An exoskeleton's left leg must turn and spread freely at the hip. This link is the cross between those two axes. Datum: where they meet; x rearward, y toward the wearer's middle, z up.

The upright axis is a 20 mm pin fixed in the leg's yoke above, running in two flanged bushes, 23 mm outside, whose outer faces lie at z ±17.5. The yoke's 6 mm stop pin comes down to z 11 at radius 19.5 on the outer side and may swing 15° each way. The fore-and-aft axis is a 20 mm pin fixed in this link by an M6 screw through its middle; the flange of the bracket's bush behind starts at x 66.5. An 8 mm stop pin must point rearward, 24 mm below that axis.

A urethane spring, 32 mm in diameter with a 13.5 mm bore and 24.7 long as fitted, stands at x 58, y 45 under a shelf at z 6. It resists 120 N m of roll. The link also carries 600 N. Outdoors; 100 a year.

Everything here follows from the spring. At 45 mm from the axis, 120 N m presses it with 2.7 kN, so the link needs a stout lever under it.

I mill the link from 7075. The body is a bar 30 mm wide and 32 high, bored right through for the bushes and 24 mm deep from the rear for the fixed pin. From its underside the lever reaches inward, 13 mm thick, with a hollow peg that centres the spring. Where it leaves the body it bends by 2.67 kN × 30 mm = 80 N m. Over 24.5 × 13²/6 = 690 mm³ that is 116 MPa. Near its tip the bending fades, so I thin it to 6.5 mm.

The spring pulls the corner between the lever's upper face and the body open at every step. Left sharp, it would about treble the stress, to 3 × 116 = 348 MPa. Rising from nothing each time, that swings by ±174 MPa, and 7075, which for long bears some ±160 about zero, bears only some ±125 when pulled one way like this, so the lever would crack there. I therefore give this corner a 3 mm radius: the peak is then about 1.5 × 116 = 174 MPa, a swing of ±87.

On the outer side only the top 7 mm widen, to hold a curved slot, 6.2 mm wide and 5.5 deep, for the yoke's stop pin. The other stop pin is pressed into the rear face.

The part in CadQuery (millimetres):

```python
"""Left hip link."""

from math import cos, radians, sin
import cadquery as cq

ROTATION = (-15, 15)
PRESS = 0.02  # by which the holes of the bushes and the 8 mm stop pin are under size
HIP_PIN_D = 20
BUSH_D = 23
HIP_BLOCK = 32
PILOT = 24
LINK_HALF = 15
LINK_END, LINK_WINDOW, SPRING_AT, SPRING_TOP, LEVER = 66.5, 22, (58, 45), 6, 13
LEVER_ROOT_R = 3  # in the corner that the spring pulls open
SPRING_D = 32
SPRING_BORE = 13.5
SPRING_FITTED = 24.7
ROTATION_STOP_R, ABDUCTION_STOP_R = 19.5, 24


def prism(corners, z0, z1):
    """A prism on a polygon of (x, y) or (x, y, corner radius)."""
    body = cq.Workplane(origin=(0, 0, z0)).polyline([c[:2] for c in corners]).close().extrude(z1 - z0)
    for corner in corners:
        if len(corner) == 3:
            x, y, r = corner
            body = body.edges(cq.selectors.NearestToPointSelector((x, y, (z0 + z1) / 2))).fillet(r)
    return body


def curved_slot(r, start, end, width, z0, z1):
    def at(radius, angle):
        return radius * cos(radians(angle)), radius * sin(radians(angle))

    inner, outer, middle = r - width / 2, r + width / 2, (start + end) / 2
    return (
        cq.Workplane(origin=(0, 0, z0))
        .moveTo(*at(outer, start))
        .threePointArc(at(outer, middle), at(outer, end))
        .tangentArcPoint(at(inner, end), relative=False)
        .threePointArc(at(inner, middle), at(inner, start))
        .tangentArcPoint(at(outer, start), relative=False)
        .close()
        .extrude(z1 - z0)
    )


def make_left_hip_link():
    """Its lever presses the hip spring when the load leans over the lifted leg."""
    top, half, (x, y), r, seat = HIP_BLOCK / 2, LINK_HALF, SPRING_AT, SPRING_D / 2, SPRING_TOP - SPRING_FITTED

    body = prism([(-half, -half, 14), (LINK_END, -half), (LINK_END, half), (-half, half, 14)], -top, top)
    flange = prism(
        [(-half, -26, 10), (12, -26, 8), (24, -half, 8), (LINK_END, -half), (LINK_END, half), (-half, half, 14)],
        top - 7,
        top,
    )
    lever = prism(
        [(x - r, -9), (LINK_END, -9), (LINK_END, 30, 8), (x + r, 40, 8), (x + r, y + r, r - 0.5), (x - r, y + r, r - 0.5)],
        seat - LEVER,
        seat,
    )
    neck = prism([(x - r, -9), (LINK_END, -9), (LINK_END, half), (x - r, half)], seat, -top)

    # rounds the corner between the lever's upper face and the body
    root = (
        cq.Workplane("YZ", origin=(x - r, 0, 0))
        .moveTo(half - 1, seat - 1)
        .lineTo(half + 5, seat - 1)
        .lineTo(half + 5, seat)
        .lineTo(half + LEVER_ROOT_R, seat)
        .tangentArcPoint((half, seat + LEVER_ROOT_R), relative=False)
        .lineTo(half, seat + 5)
        .lineTo(half - 1, seat + 5)
        .close()
        .extrude(LINK_END - (x - r))
    )
    relief = cq.Workplane(origin=(0, y - 5, seat - LEVER)).box(80, 85 - y, LEVER / 2, centered=False)
    spigot = (
        cq.Workplane(origin=(x, y, seat))
        .circle((SPRING_BORE + 0.5) / 2)
        .extrude(8)
        .faces(">Z")
        .edges()
        .chamfer(1)
    )
    link = body.union(flange).union(lever).union(neck).union(root).cut(relief).union(spigot)

    # Bore for the bushes, with a lead-in at both ends
    bore = (BUSH_D - PRESS) / 2
    bushes = (
        cq.Workplane("XZ")
        .polyline([
            (0, -top), (bore + 0.4, -top), (bore, -top + 0.4),
            (bore, top - 0.4), (bore + 0.4, top), (0, top),
        ])
        .close()
        .revolve(360, (0, 0), (0, 1))
    )
    link = link.cut(bushes)
    link = (
        link.copyWorkplane(cq.Workplane("XY", origin=(0, 0, top)))
        .pushPoints([(LINK_WINDOW, 0)])
        .hole(14)
        .pushPoints([SPRING_AT])
        .hole(9)
    )
    link = link.cut(curved_slot(ROTATION_STOP_R, ROTATION[0] - 90, ROTATION[1] - 90, 6.2, top - 5.5, top))

    return (
        link.copyWorkplane(cq.Workplane("YZ", origin=(LINK_END, 0, 0)))
        .pushPoints([(0, 0)])
        .cskHole(HIP_PIN_D, HIP_PIN_D + 0.8, 90, depth=PILOT)
        .pushPoints([(0, 0)])
        .hole(6, LINK_END - LINK_WINDOW)
        .pushPoints([(0, -ABDUCTION_STOP_R)])
        .hole(8 - PRESS, 13.5)
    )


result = make_left_hip_link()
```
